In a wind chime, this part swings on a central cord and knocks against six upright aluminium tubes, whose flat, powder-coated inner faces are 25 mm wide, stand 84.3 mm from the cord and are spaced 60° apart, with openings of 62 mm between them. The 1.6 mm cord passes through it and carries it on a 4.8 mm knot, which should be hidden from the side; at rest it should hang within 2° of level and 15 to 20 mm from every tube, weigh no more than 0.4 kg, and neither slip out between the tubes nor chip their coat. Each chime has two, so 800 are needed a year, for use outdoors in all weathers.

A round disc meets all six tubes alike, however it turns on the cord. At 135 mm across it rests 84.3 − 67.5 = 16.8 mm from each face and is far too wide for the 62 mm openings.

HDPE is softer than the coated metal and takes rain without paint. Board 25.4 mm thick gives a mass of about 0.35 kg.

The knot sits in a pocket underneath, 6 mm wide and 8 mm deep. Above it runs a 2 mm bore about 16 mm long; with 0.4 mm of play round the cord, the disc can lean only 1.4°. The top of the bore is countersunk to spare the cord, and the rim edges are rounded to 3 mm so that no sharp corner meets a tube.

The disc is routed, with bore and rim cut in one set-up so that the bore is central and the disc hangs level. It is then turned over for the pocket.

CAD program (FreeCAD, mm):

```python
"""Striker."""

import FreeCAD as App
import Part
from FreeCAD import Vector

CORD_HOLE, CORD_SINK = 2, 4  # flat where the knot bears, countersunk where the cord leaves
POCKET_D, POCKET_DEPTH = 6, 8  # for the knot, on the underside
EDGE_R = 3  # on both rim edges
STRIKER_D, STRIKER_T = 135, 25.4  # 1 in plastic lumber

striker = Part.makeCylinder(STRIKER_D / 2, STRIKER_T)
rims = [e for e in striker.Edges if isinstance(e.Curve, Part.Circle)]
striker = striker.makeFillet(EDGE_R, rims)

hole = Part.makeCylinder(CORD_HOLE / 2, STRIKER_T)
sink_depth = CORD_SINK / 2  # 90 degree countersink
sink = Part.makeCone(0, CORD_SINK / 2, sink_depth, Vector(0, 0, STRIKER_T - sink_depth))
pocket = Part.makeCylinder(POCKET_D / 2, POCKET_DEPTH)

striker = striker.cut(hole).cut(sink).cut(pocket)

result = striker
Part.show(result)
```
